Above the electronics of a round delivery robot lies a deck that takes the lowest food tray. This part is that deck and the ring round it.

Datum: the base's axis and the floor; y points to the rear.

- It rests on a plate of 297.5 mm radius, whose top is 312.4 mm high. The plate has openings up to 150 mm wide.
- Its side starts at 243 mm high with a radius of 305 mm.
- A sensor band, 301.8 mm in outside radius, rises inside it to 269 mm and is fixed there.
- In front it meets the column's cover, which ends at y = −197.2.
- The column's back cover, a sheet from y = −197 to −194, stands over its front edge, with its foot 317 mm high.
- A 40 × 20 mm bar passes up through it at y = 274.6.
- Four M3 screws hold it down, in threads of the plate at x = ±200, y = −185 and at x = ±110, y = 254.
- Load: 10 kg on a tray, spread over the deck.
- Spilt drinks must not get through.
- 300 a year.

One piece without a seam between top and side keeps spills out best, and a shallow lid of this size is a natural vacuum forming. ABS is drawn into a cavity, so the outside takes the tool's surface, and it is then trimmed and painted.

The wall comes to about 2.6 mm, which puts the deck's top at 315 mm over the plate. The side leans in by 1 degree to release from the tool, and the upper edge is rounded by 6 mm so that the sheet thins less there. At the foot the inside radius is 302.4 mm, which leaves the band a 0.6 mm gap for adhesive. The draft alone would narrow that gap to 0.15 mm at the band's top, which is less than a formed wall varies, so the band could jam there. The inside therefore has a straight 302.4 mm radius over the lowest 27 mm, milled when the ring is trimmed: that keeps the gap at 0.6 mm and leaves at least 2.1 mm of wall.

The front is cut straight at y = −196.8, 0.4 mm behind the column's cover. The two meet only at the ends of this edge; between them the column is open. A foam strip on the deck, 3 mm wide and high, is squeezed under the back cover and keeps spills out of the column. The strip stops 6 mm short of the back cover's edges, where the deck's edge rounds off, which leaves a gap at least 2 mm high at each end. A spill that runs off the deck's edge could also creep in through the 0.4 mm of the two short seams down the side. Seams and gaps are therefore filled with neutral silicone sealant, from the foot up to the strip's ends, once the column's cover is on. The sealant must be cut before that cover comes off, and renewed when it is back on. The only openings in the deck are a 41 × 21 mm hole for the bar and four 3.4 mm screw holes near the tray's edge. Each gets a seal. The plate beneath carries the load, and the deck spans at most 150 mm over its openings, so it has no ribs.

CAD program (CadQuery, mm):

```python
"""Deck ring. It is the roof of the electrics: the rear bar and four screws pass it, each with a seal. Its foot is z = 0, 243 mm above the floor."""

import math
import cadquery as cq

WALL = 2.6  # vacuum-formed ABS after thinning
GLUE = 0.2  # bond lines and gaps between covers
CLEAR = {3: 3.4, 4: 4.5, 5: 5.5, 6: 6.6, 8: 9}  # clearance holes by screw
BASE_R = 305
BAND_HIGH = 243
DECK_Z = 315
RING_EDGE = 6
RING_DRAFT = 1  # for the forming tool; the ring also meets the column in two short seams, filled with silicone sealant
BAND_SEAT = 27  # the inside is milled straight up to here, so that the draft doesn't narrow the band's bond line
BACK_Y = -197
TRAY_FRONT = -192
TRAY_REAR = 261
TRAY_RIM = 14
DECK_SCREWS = [(200, TRAY_FRONT + TRAY_RIM / 2), (110, TRAY_REAR - TRAY_RIM / 2)]  # under the lowest tray's hollow rim
POST_Y = 262
BAR_W = 40
BAR_D = 20
BAR_HOLE = (BAR_W + 1, BAR_D + 1, 3.2)
REAR_BAR_Y = POST_Y + WALL + BAR_D / 2


def tan(degrees):
    return math.tan(math.radians(degrees))


def both(points):
    """Each point and its mirror image across the middle."""
    return [(side * x, *rest) for x, *rest in points for side in (1, -1)]


def ring_body(inset, below=0):
    return (
        cq.Workplane("XY", origin=(0, 0, -below))
        .circle(BASE_R - inset + below * tan(RING_DRAFT))
        .extrude(DECK_Z - BAND_HIGH - inset + below, taper=RING_DRAFT)
        .faces(">Z")
        .edges()
        .fillet(RING_EDGE - inset)
    )


band_seat = cq.Workplane("XY").circle(BASE_R - WALL).extrude(BAND_SEAT)
back = cq.Workplane("XZ", origin=(0, BACK_Y + GLUE, 0)).rect(3 * BASE_R, 3 * BASE_R).extrude(BASE_R)

length, width, corner = BAR_HOLE
bar_hole = (
    cq.Workplane("XY", origin=(0, REAR_BAR_Y, DECK_Z - BAND_HIGH))
    .rect(length, width)
    .extrude(-WALL)
    .edges("|Z")
    .fillet(corner)
)
screw_holes = (
    cq.Workplane("XY", origin=(0, 0, DECK_Z - BAND_HIGH))
    .pushPoints(both(DECK_SCREWS))
    .circle(CLEAR[3] / 2)
    .extrude(-WALL)
)

ring = (
    ring_body(0)
    .cut(band_seat)
    .cut(ring_body(WALL, -1))  # it starts within the band's seat
    .cut(back)
    .cut(bar_hole)
    .cut(screw_holes)
)

result = ring
```
